Grippers bolt to this part, the turning end of a robot's hollow wrist. Take the outer face of the wrist bearing's inner ring (70 mm bore, 77 outside) as zero. The tool face lies at 31 mm and needs seven M5 threads and a 5 mm pin hole, evenly spaced on a 66 mm circle round a 50 mm cable hole. Behind, a gear's 70 mm boss stands 2 mm out of the ring, with eight M4 threads on a 60 mm circle, 22.5° off the pin; it must be drawn tight so that the ring is clamped. A fixed collar ends at 19 mm and holds a lip seal for a 75 mm shaft in its last 6 mm. Peak loads are 45 N m of twist and 90 N m of tilt. It is hosed down daily. 400 a year.

The tool face is bare metal that is bolted, unbolted and washed, so paint would not last. I turn the flange from 304 stainless, mill it and passivate it.

The shaft is 75 mm across for the seal, and carries a wear sleeve there because 304 is soft under a lip. Outside the collar it grows to 78, which leaves 3.5 mm of wall beyond the M5 threads. The shoulder starts 2 mm clear of the collar.

A recess 70 across and 2.2 deep takes the gear's boss with 0.2 to spare. The flange therefore bears on the bearing ring, and the eight M4 screws clamp ring and gear together. Tilt puts 4 × 90 / (8 × 0.06) = 750 N on the worst screw.

Their heads bear 5 mm below the tool face, so a tool lies flat over them. Each pocket is an 8 mm slot that runs out through the rim, so water drains instead of standing round the head.

CAD program (build123d, mm):

```python
"""Tool flange. z = 0 is the wrist's centre; the bearing ring's outer face, the brief's zero, lies at z = 56, and the tool face at z = 87."""

import math
from typing import NamedTuple
from build123d import *

X, Y, Z, O = Vector(1, 0, 0), Vector(0, 1, 0), Vector(0, 0, 1), Vector(0, 0, 0)
CUT = Mode.SUBTRACT
TOOL_AHEAD = 87
SLIP = 0.04
PITCH = {2: 0.4, 2.5: 0.45, 3: 0.5, 4: 0.7, 5: 0.8, 6: 1, 8: 1.25, 10: 1.5}
DRILL_POINT = 140
COLLAR_END = 75
J6_RING_AT = 48
TOOL_BORE, TOOL_D, TOOL_HUB, TOOL_CIRCLE, FLANGE_CIRCLE, FLANGE_SEAT = 50, 78, 75, 66, 60, 82


class Ring(NamedTuple):
    """The sizes of a crossed-roller ring; inner and outer are empty where it has no mounting holes"""
    bore: float
    outside: float
    wide: float
    split: float
    inner: tuple  # thread, circle, count
    outer: tuple
    grams: float

    @property
    def seat(self):
        """The bore that the outer ring slides into; the screws clamp it there."""
        return self.outside + (0.06 if self.outside > 200 else SLIP)


J6_RING = Ring(70, 86, 8, 77, (), (), 100)


def side(at, way):
    """The plane through at that looks along way."""
    way = Vector(way)
    return Plane(Vector(at), x_dir=Y if abs(way.X) > 0.9 and abs(way.Y) < 1e-6 else X - way * way.X, z_dir=way)


def polar(r, angle, centre=(0, 0)):
    return centre[0] + r * math.cos(math.radians(angle)), centre[1] + r * math.sin(math.radians(angle))


def spots(plane, points):
    return [plane.from_local_coords(Vector(*p)) for p in points]


def round_about(at, way, circle, count, start=0):
    """Points on a bolt circle: so many at even steps, or at the angles listed."""
    angles = [start + 360 * k / count for k in range(count)] if isinstance(count, int) else count
    return spots(side(at, way), [polar(circle / 2, a) for a in angles])


def corners(wide, high, centre=(0, 0)):
    return [(centre[0] + a * wide / 2, centre[1] + b * high / 2) for a, b in ((-1, -1), (1, -1), (1, 1), (-1, 1))]


def outline(points, radius=0):
    """A face through corners (x, y) or (x, y, own radius)."""
    face = Face(Wire.make_polygon([Vector(*p[:2]) for p in points]))
    for p in points:
        if r := p[2] if len(p) > 2 else radius:
            face = face.fillet_2d(r, [face.vertices().sort_by_distance(Vector(*p[:2]))[0]])
    return face if face.normal_at().Z > 0 else -face


def prism(face, plane, long):
    return Solid.extrude(plane * face, plane.z_dir * long)


def rod(at, way, d, long):
    return Solid.make_cylinder(d / 2, long, side(at, way))


def spun(profile, at=O, way=Z):
    """A solid of revolution from (radius, height) corners."""
    return side(at, way) * Solid.revolve(Face(Wire.make_polygon([Vector(r, 0, z) for r, z in profile])), 360, Axis.Z)


class Feature(NamedTuple):
    """Something that a tool cuts. at: where it starts; way: out of the metal; above: how far it clears outward."""
    kind: str
    name: str
    at: list
    way: Vector
    d: float = 0
    depth: float = 0
    above: float = 0
    extra: float = 0


def drill(name, at, way, d, depth, above=0):
    return Feature("drill", name, at, way, d, depth, above)


def ream(name, at, way, d, depth):
    return Feature("ream", name, at, way, d, depth)


def tap(name, at, way, thread, depth, above=0, pitch=None):
    return Feature("tap", name, at, way, thread, depth, above, pitch or PITCH[thread])


def slot(name, ends, way, wide, depth):
    return Feature("slot", name, ends, way, wide, depth)


def point_of(d):
    """Drills over 25 are flat-bottomed."""
    return d / 2 / math.tan(math.radians(DRILL_POINT / 2)) if d <= 25 else 0


def tap_drill(f):
    """Diameter and depth of the hole under a thread."""
    return round((f.d - f.extra) * 20) / 20, f.depth + 3 * f.extra


def removed(f):
    """The solids that a feature takes away."""
    r, top = f.d / 2, f.above or 0.2
    if f.kind == "slot":
        a, b = f.at
        plane = Plane(a - f.way * f.depth, x_dir=b - a, z_dir=f.way)
        return [prism(outline(corners((b - a).length, f.d, ((b - a).length / 2, 0))), plane, f.depth + top),
                *(rod(p - f.way * f.depth, f.way, f.d, f.depth + top) for p in f.at)]
    if f.kind == "flats":
        return [prism(outline(corners(f.d, 2 * f.d, (f.d, 0))), side(f.at[0], f.way).rotated((0, 0, 360 * k / f.extra)), -f.depth) for k in range(f.extra)]
    if f.kind == "pocket":
        return [prism(outline(corners(f.d, f.d), f.extra), side(p, f.way), -f.depth) for p in f.at]
    if f.kind in ("face", "boss"):
        return []
    if f.kind == "tap":
        core, deep = tap_drill(f)
        profile = [(0, top), (r, top), (r, -f.depth), (core / 2, -f.depth), (core / 2, -deep), (0, -deep - point_of(core))]
    elif f.kind == "ream":
        profile = [(0, top), (r, top), (r, -f.depth), (r - 0.1, -f.depth), (r - 0.1, -f.depth - 0.6), (0, -f.depth - 0.6 - point_of(f.d - 0.2))]
    elif f.kind == "drill":
        profile = [(0, top), (r, top), (r, -f.depth), (0, -f.depth - point_of(f.d))]
    elif f.kind == "groove":
        profile = [(r - f.extra / 2, top), (r + f.extra / 2, top), (r + f.extra / 2, -f.depth), (r - f.extra / 2, -f.depth)]
    elif f.kind == "back":
        profile = [(0, 0), (r, 0), (r, -f.depth), (0, -f.depth)]
    elif f.kind == "bore" and f.extra:
        profile = [(0, top), (r + f.extra, top), (r + f.extra, 0), (r, -f.extra), (r, -f.depth), (0, -f.depth)]
    else:
        profile = [(0, top), (r, top), (r, -f.depth), (0, -f.depth)]
    return [spun(profile, p, f.way) for p in f.at]


def machined(blank, features):
    with BuildPart() as piece:
        add(blank)
        for feature in features:
            if solids := removed(feature):
                add(solids, mode=CUT, clean=False)
    return piece.part


class Round(NamedTuple):
    """A turned piece about z: (diameter, z) corners outside and inside, from low to high, and what is milled afterwards."""
    outside: list
    inside: list
    features: list = []
    chamfer: float = 0.5


def steps(z, *rows):
    """Corners of cylinders that follow each other from z on: each row is a diameter and where it ends."""
    return [corner for (d, end), start in zip(rows, (z, *(row[1] for row in rows))) for corner in ((d, start), (d, end))]


def half_section(shape):
    """The (radius, z) outline of a turned piece, with its square outside corners chamfered."""
    inside = shape.inside or steps(shape.outside[0][1], (0, shape.outside[-1][1]))
    path = [Vector(d / 2, z) for d, z in shape.outside + inside[::-1]]
    path = [p for k, p in enumerate(path) if (p - path[k - 1]).length > 1e-6]
    out = []
    for k, p in enumerate(path):
        a, b = p - path[k - 1], path[(k + 1) % len(path)] - p
        size = min(shape.chamfer, 0.35 * a.length, 0.35 * b.length)
        if p.X > 0 and size > 0.15 and a.normalized().cross(b.normalized()).Z > 0.99:
            out += [p - a.normalized() * size, p + b.normalized() * size]
        else:
            out.append(p)
    on_axis = lambda k: out[k % len(out)].X == 0
    return [(p.X, p.Y) for k, p in enumerate(out) if not (on_axis(k) and (on_axis(k - 1) and on_axis(k + 1)))]


J6_RING_TOP = J6_RING_AT + J6_RING.wide
FLANGE_SCREWS = round_about(Z * FLANGE_SEAT, Z, FLANGE_CIRCLE, 8, 22.5)
TOOL_FLANGE = Round(steps(J6_RING_TOP, (TOOL_HUB, COLLAR_END + 2), (TOOL_D, TOOL_AHEAD)),
                    steps(J6_RING_TOP, (J6_RING.bore, J6_RING_TOP + 2.2), (TOOL_BORE, TOOL_AHEAD)), [
    *(slot("room for a screw's head", [a, b], Z, 8, TOOL_AHEAD - FLANGE_SEAT)
      for a, b in zip(round_about(Z * TOOL_AHEAD, Z, FLANGE_CIRCLE, 8, 22.5), round_about(Z * TOOL_AHEAD, Z, TOOL_D + 2, 8, 22.5))),
    drill("screws", FLANGE_SCREWS, Z, 4.5, FLANGE_SEAT - J6_RING_TOP - 2),
    tap("tool", round_about(Z * TOOL_AHEAD, Z, TOOL_CIRCLE, [45, 90, 135, 180, 225, 270, 315]), Z, 5, 8),
    ream("tool dowel", round_about(Z * TOOL_AHEAD, Z, TOOL_CIRCLE, [0]), Z, 5, 7)])
shape = TOOL_FLANGE

with BuildPart() as blank:
    with BuildSketch(Plane.XZ):
        Polygon(*half_section(shape), align=None)
    revolve(axis=Axis.Z)

result = machined(blank.part, shape.features)
```
